Design the plate that is both the front and the pull handle of a slide-in power module. Origin: centre of its front face; x right, y rearward, z up, in mm.

- Hides a bay opening of 80.8 x 39.8; room in front is 96 x 48, also when it moves. The housing behind starts at y 13.
- Rocks on an upright 3 mm coiled pin at x 23, y 8, which it must grip. Fixed ears, 3.2 in radius round that pin, start at z ±15.2.
- A fixed upright 3 mm pin at x -28, y 18 must limit it, shut and open.
- Opening, left end out, it pushes a pawl's heel 3.7 to the left against 12 N. The heel's face is at x 21.45, y 43.8 to 53.8, z -17.3 to -6.5.
- A spring, 7 outside and 6 inside, bears on it at x -8, z -9.5.
- Light from behind shows at x 33, z 0.
- 150 N pull anywhere across the width; 20,000 a year.

The hand's pull, the pivot, the stops and the pawl's drive all meet here, so I cast them as one piece in A380 aluminium. The face is 87.4 x 43.3 mm, with a 2.3 mm skin inside a rim of 4.3 mm.

A finger reaches 39 mm behind the pivot. Moving the heel 3.7 mm takes a swing of 5.5 degrees, and the plate then shifts only 0.6 mm sideways. Two arms have curved slots, 3.3 mm wide, whose ends meet the fixed pin at 0 and 5.5 degrees. A slide in the die forms each slot.

Two lugs lie just inside the ears and are drilled 3 mm, so the coiled pin grips. All these tongues taper 1.5 degrees a side to leave the die.

A 150 N pull at the right end bends the skin beside the pivot lugs with 2,600 N mm. On 28 x 2.3 mm alone that is 105 MPa, below the alloy's yield of about 160 MPa.

A low peg centres the spring, and a 2 mm hole passes the light.

The part in CadQuery (millimetres):

```python
"""Front plate. The handle: it rocks on the pivot pin, and its finger draws the pawl in."""

from math import acos, atan2, cos, degrees, dist, radians, sin
import cadquery as cq

PLATE_W = 87.4
PLATE_H = 43.3
SIDES = (1, -1)
CAST_DRAFT = 1.5
PLATE_T, PLATE_SKIN, PLATE_PARTING = 4.3, 2.3, 0.5
BEVEL_Y, BEVEL_H = 1, 4.5
LIGHT_X = 33
LIGHT_D = 2
PIVOT_X, PIVOT_Y, SWING = 23, 8, 5.5  # close behind the face, so that the plate moves only 0.6 sideways; degrees
STOP_X, STOP_Y = -28, 18  # the stop pin
PIVOT, STOP = (PIVOT_X, PIVOT_Y), (STOP_X, STOP_Y)
STOP_REACH, STOP_ANGLE = dist(PIVOT, STOP), degrees(atan2(STOP_Y - PIVOT_Y, STOP_X - PIVOT_X))
PIN_D = 3
STOP_SLOT_W = 3.3
LUG_Z, LUG_T, LUG_R, LUG_ROOT = 12.9, 4.4, 4.5, 20  # lugs on the plate's back
FINGER_Y, FINGER_R = 47, 1.5  # the tip that works the pawl
FLAG_D = 7
FLAG_WIRE = 0.5
FLAG_X = -8
FLAG_Z = -9.5


def drafted(xs, ys, zs, radius=0, draft=CAST_DRAFT):
    """A box that has its full size at ys[0] and tapers toward ys[1]."""
    normal = (0, 1 if ys[1] > ys[0] else -1, 0)
    root = cq.Sketch().rect(abs(xs[1] - xs[0]), abs(zs[1] - zs[0]))
    if radius:
        root = root.vertices().fillet(radius)
    plane = cq.Plane((sum(xs) / 2, ys[0], sum(zs) / 2), (1, 0, 0), normal)
    return cq.Workplane(plane).placeSketch(root).extrude(abs(ys[1] - ys[0]), taper=draft)


def span(middle, size):
    return middle - size / 2, middle + size / 2


def polar(center, radius, angle):
    """The point at a radius and an angle in degrees around a center."""
    return center[0] + radius * cos(radians(angle)), center[1] + radius * sin(radians(angle))


def lug(z, root, tip, radius, y=PLATE_SKIN - 0.2):
    """A flat lug that tapers from a span of x at y to a round tip."""
    ends = []
    for x, side in zip(root, SIDES):
        ray = atan2(y - tip[1], x - tip[0])
        ends.append(polar(tip, radius, degrees(ray - side * acos(radius / dist((x, y), tip)))))
    return (
        cq.Workplane("XY", origin=(0, 0, z))
        .moveTo(*ends[0])
        .lineTo(root[0], y)
        .lineTo(root[1], y)
        .lineTo(*ends[1])
        .threePointArc((tip[0], tip[1] + radius), ends[0])
        .close()
        .extrude(LUG_T, both=True)
        .intersect(drafted(span(0, PLATE_W), (y, tip[1] + radius + 1), span(z, LUG_T)))
    )


def stop_slot(z):
    """The curved slot whose ends meet the stop pin when the plate is shut and when it is open."""
    short = degrees((STOP_SLOT_W - PIN_D) / 2 / STOP_REACH)
    start, end = STOP_ANGLE - SWING + short, STOP_ANGLE - short
    middle = (start + end) / 2
    inner, outer = span(STOP_REACH, STOP_SLOT_W)
    return (
        cq.Workplane("XY", origin=(0, 0, z - LUG_T / 2))
        .moveTo(*polar(PIVOT, outer, start))
        .threePointArc(polar(PIVOT, outer, middle), polar(PIVOT, outer, end))
        .tangentArcPoint(polar(PIVOT, inner, end), relative=False)
        .threePointArc(polar(PIVOT, inner, middle), polar(PIVOT, inner, start))
        .tangentArcPoint(polar(PIVOT, outer, start), relative=False)
        .close()
        .extrude(LUG_T)
    )


drilled = True

front, back = [
    drafted(span(0, PLATE_W), (PLATE_PARTING, y), span(0, PLATE_H), 0.6, draft=2) for y in (0, PLATE_T)
]
plate = front.union(back).faces("<Y").edges().fillet(0.4)

edge, slope = PLATE_H / 2, BEVEL_H / (PLATE_T - BEVEL_Y)
bevel = (
    cq.Workplane("YZ")
    .polyline([
        (0, edge + slope * BEVEL_Y),
        (PLATE_T, edge - BEVEL_H),
        (PLATE_T, BEVEL_H - edge),
        (0, -edge - slope * BEVEL_Y),
        (2 * PLATE_T, -PLATE_H),
        (2 * PLATE_T, PLATE_H),
    ])
    .close()
    .extrude(PLATE_W, both=True)
    .edges("|X")
    .edges(">>Y[1]")
    .fillet(6)
)
plate = plate.cut(bevel)
plate = plate.cut(drafted(span(0, PLATE_W - 6), (PLATE_T, PLATE_SKIN), span(0, 28), 2, draft=7))

bosses = (
    cq.Workplane("ZX", origin=(0, PLATE_SKIN, 0))
    .moveTo(0, LIGHT_X)
    .circle(3.5)
    .moveTo(FLAG_Z, FLAG_X)
    .circle(FLAG_D / 2 - FLAG_WIRE - 0.6)
    .extrude(PLATE_T - PLATE_SKIN, taper=7)
)
plate = plate.union(bosses)

slot_end = polar(PIVOT, STOP_REACH, STOP_ANGLE - SWING)
for s in SIDES:
    plate = plate.union(lug(s * LUG_Z, span(PIVOT_X, LUG_ROOT), PIVOT, LUG_R))
    plate = plate.union(lug(s * LUG_Z, span(STOP_X + 3, LUG_ROOT), slot_end, LUG_R))
plate = plate.union(lug(-LUG_Z, (PIVOT_X - 2.7, PIVOT_X + LUG_ROOT / 2), (PIVOT_X, FINGER_Y), FINGER_R))

# the floor of the recess, between the front face and the rim
plate = plate.faces("|Y").faces(">>Y[1]").edges().fillet(0.6)

for s in SIDES:
    plate = plate.cut(stop_slot(s * LUG_Z))
if drilled:
    plate = plate.cut(cq.Workplane("XY").moveTo(*PIVOT).circle(PIN_D / 2).extrude(PLATE_H, both=True))
    plate = plate.cut(cq.Workplane("XZ").moveTo(LIGHT_X, 0).circle(LIGHT_D / 2).extrude(2 * PLATE_T, both=True))

result = plate
```
